Round tube rolls on a flat welding table. This support holds it in place while it is clamped and tacked.

- It drops by hand into a 28 mm bore in a 15 mm table plate and lifts out again without tools. 
- It can be turned to any direction in the bore.
- The nearest bores are 70.7 mm away, and a second support must fit there.
- Tubes are 20 to 90 mm in diameter.
- A clamp presses the tube down with up to 3500 N.
- Spatter falls on it, and welding current may pass through it.
- Two go with each table, 400 a year.

The body is round, so it can face any way, and 58 mm across, which leaves 12.7 mm to a second one in the nearest bore. A 27.95 mm spigot locates it. The spigot is 15 mm long, so it ends flush with the underside of the plate, and a 1 mm chamfer leads it in.

A 120° vee suits a wide range of tubes on a small body. It is 15 mm deep and so 52 mm wide at the top. A tube touches each flank at half its own radius from the middle: 22.5 mm for the 90 mm tube, inside the vee's 26 mm.

The body stands 42 mm high, leaving 27 mm of solid steel under the vee for the clamp's force. It is turned from S355. The vee runs right through, so each flank can be face milled with the piece tilted. It is oiled, not painted, so current can pass.

CAD program (OpenSCAD, mm):

```openscad
// Prism.

$fn = 96;

BORE = 28;
PLATE = 15;
SHANK = BORE - 0.05;  // the spigot's diameter
PRISM_D = 58;
PRISM_H = 42;
VEE = 120;
VEE_DEPTH = 15;

r = SHANK / 2;
root = PRISM_H - VEE_DEPTH;
rise = PRISM_D / tan(VEE / 2);

module body() {
    rotate_extrude()
        polygon([
            [0, -PLATE], [r - 1, -PLATE], [r, 1 - PLATE], [r, 0], [PRISM_D / 2, 0],
            [PRISM_D / 2, PRISM_H], [0, PRISM_H]
        ]);
}

module vee() {
    rotate([90, 0, 0])
        linear_extrude(height = 2 * PRISM_D, center = true)
            polygon([[0, root], [PRISM_D, root + rise], [-PRISM_D, root + rise]]);
}

difference() {
    body();
    vee();
}
```
